We need a cover for the round base of a palletizing robot. It hides a service window and screw heads in the base's wall and keeps crumbs out. Two pieces close the full circle, and each must come off without touching the robot.

Heights are from the base's foot. The cover rests on a cast rim of radius 416 mm, from 288 to 326 high; below it the wall steps back. For each half the rim has three M6 threads at 300 high, at 6°, 90° and 174° round. The window is 180 wide, from 190 to 278. The foot's shoulder ends at 110, and the turning column's lip begins at 342. A connection box stands 436 from the axis, up to 150 high.

There is no load but knocks and wiping. We need 600 a year.

A cover that carries nothing can be thin sheet: 2 mm DC01, laser-cut flat with its holes, rolled to an inside radius of 416 mm and powder coated black. Rolling needs no tool of its own.

The strip is 218 mm high and runs from 112 to 330. That leaves 2 mm over the foot's shoulder and 12 mm under the turning lip, and covers the window with room all round. Outside, at radius 418, it clears the connection box by 18 mm.

Each piece spans 179.8°, so the two seams stay about 1.5 mm open and the halves never fight each other on the rim. Three 7 mm holes, 188 mm above the lower edge, take the M6 screws. Two of them lie 6° from the ends, which holds the seams down.

CAD program (build123d, mm):

```python
"""Band half: z = 0 is its lower edge, 112 above the base's foot."""

import math
from collections import namedtuple
from build123d import *

def polar(radius, angle, centre=(0, 0)):
    return centre[0] + radius * math.cos(math.radians(angle)), centre[1] + radius * math.sin(math.radians(angle))


def rod(at, way, d, length):
    return Solid.make_cylinder(d / 2, length, Plane(at, z_dir=way))


def radial(radius, angle, z):
    """A place on a round wall, and the way out of it."""
    return (*polar(radius, angle), z), (*polar(1, angle), 0)


BAND_R, BAND_Z0, BAND_Z1, BAND_T = 416, 112, 330, 2
BAND_SCREWS = [(angle, 300) for angle in (6, 90, 174)]  # on each half: degrees round, height
Rolled = namedtuple("Rolled", "radius thickness height angle holes hole_d", defaults=((), 7))  # holes: (degrees round, height)
BAND = Rolled(BAND_R, BAND_T, BAND_Z1 - BAND_Z0, 179.8, [(angle, z - BAND_Z0) for angle, z in BAND_SCREWS])
strip = BAND

with BuildPart() as shell:
    with BuildSketch(Plane.XZ):
        with Locations((strip.radius, 0)):
            Rectangle(strip.thickness, strip.height, align=Align.MIN)
    revolve(axis=Axis.Z, revolution_arc=strip.angle)
    for angle, z in strip.holes:
        add(rod(*radial(strip.radius - 2, angle, z), strip.hole_d, 8), mode=Mode.SUBTRACT)

result = shell.part
```
